This panel closes the opening in the front slope of a robotic mower's outer shell and must lie flush with it, in sun and rain. The slope is 12 degrees; measured in plan from the middle of the recess, the recess is 132.6 mm wide, 210.6 mm long and 2.5 mm deep, with a through opening of 92 × 170 mm inside its ledge. Four cups in the ledge, 8 mm across at the floor, lie 55 mm to each side, 92 mm toward the low end and 90 mm toward the high end; their floors are 10.9 and 11.6 mm below the slope, measured vertically, and each has a 3.4 mm hole for a vertical screw from below. We need 20,000 a year.

The panel is always in view and in the sun, so I mould it in ASA, which keeps its colour. It is 2.5 mm thick to fill the recess, and 131.4 × 209.4 mm in plan, which leaves an even seam of 0.6 mm.

No screw may show, so four blind bosses hang into the cups. They stand vertical, in line with the screws, and not square to the slope. Each is 6 mm across at its end, against 8 mm in the cup, and its pilot hole stops at the panel's underside, 2.5 mm below the outer face. A 2.9 mm thread-forming screw cuts its own thread there.

The middle spans the opening unsupported. Two ribs, 25 mm either side of the centre line, 130 mm long and 5.5 mm deep, stiffen it. They are 1.4 mm thick at the root, a little over half the wall, to limit sink marks on the visible face.

CAD program (FreeCAD, mm):

```python
"""Top panel, drawn in its place on the mower. The origin lies on the ground under the middle of the rear axle, z points up, and the nose, at the panel's low end, points to -y.
The middle of the recess, on the slope's outer face, is at (0, -172, 236.5)."""

import FreeCAD as App
import Part
from FreeCAD import Vector
from math import radians, tan

SIDES = (1, -1)  # left, right
WALL = 2.5
DRAFT = 1
GAP = 0.3  # half the seam: the panel is this much smaller all round than PANEL_X and PANEL_Y, the recess this much larger
PILOT_3 = 2.3
BOSS_3 = 6.5
RIDGE = (112, -66, 259)
HOOD_SLOPE = 12
PANEL_X, PANEL_Y = 66, (-277, -67)
PANEL_SCREWS = ((55, -264, 206), (55, -82, 244))  # x, y, height of the seat


def lean(height, draft=DRAFT):
    return abs(height) * tan(radians(draft))


def both(spots):
    """Each place on the left and on the right."""
    return [(side * x, *rest) for x, *rest in spots for side in SIDES]


def span(x0, x1, y0, y1, grow=0):
    return [(x0 - grow, y0 - grow), (x1 + grow, y0 - grow), (x1 + grow, y1 + grow), (x0 - grow, y1 + grow)]


def outline(points, z=0):
    """A closed wire through corners (x, y)."""
    spots = [Vector(x, y, z) for x, y in points]
    return Part.makePolygon(spots + spots[:1])


def prism(x0, x1, y0, y1, root, tip):
    """A drafted body along z. It has the outline at its tip and widens toward its root."""
    wide = span(x0, x1, y0, y1, lean(tip - root))
    return Part.makeLoft([outline(wide, root), outline(span(x0, x1, y0, y1), tip)], True, True)


def cone(x, y, root, tip, d, draft=DRAFT):
    """A round post or hole along z, d across at its tip and wider toward its root."""
    return Part.makeCone(d / 2 + lean(tip - root, draft), d / 2, abs(tip - root), Vector(x, y, root), Vector(0, 0, tip - root))


def layer(depth, thickness):
    """A slab parallel to the hood, its upper face at this depth under the hood's outer face."""
    slab = Part.makeBox(200, 400, thickness, Vector(-100, -300, -depth - thickness))
    return slab.transformed(HOOD.toMatrix())


HOOD = App.Placement(Vector(0, RIDGE[1], RIDGE[2]), App.Rotation(Vector(1, 0, 0), HOOD_SLOPE))
FORWARD = App.Placement(Vector(0, 0, 0), App.Rotation(Vector(1, 0, 0), 90))  # local z points out of the nose, local y up

block = Part.makeBox(
    2 * (PANEL_X - GAP), PANEL_Y[1] - PANEL_Y[0] - 2 * GAP, 62,
    Vector(-PANEL_X + GAP, PANEL_Y[0] + GAP, 200),
)
uprights = [e for e in block.Edges if e.BoundBox.ZLength > 60]
panel = block.makeFillet(2 - GAP, uprights).common(layer(0, WALL))

parts = []
for x, y, z in both(PANEL_SCREWS):
    boss = cone(x, y, z + 16, z, BOSS_3 - 0.5).cut(cone(x, y, z, z + 16, PILOT_3 - 0.3, 0.5))
    parts.append(boss.common(layer(1, 100)))

room = prism(-40, 40, PANEL_Y[0] + 45, PANEL_Y[1] - 35, 262, 205)
for x in (-25, 25):  # ribs
    blade = [(x - 0.75, -1), (x - 0.55, -8), (x + 0.55, -8), (x + 0.75, -1)]
    rib = Part.Face(outline(blade, 30)).extrude(Vector(0, 0, PANEL_Y[1] - PANEL_Y[0] - 60))
    parts.append(rib.transformed((HOOD * FORWARD).toMatrix()).common(room))

result = panel.multiFuse(parts).removeSplitter()
Part.show(result)
```
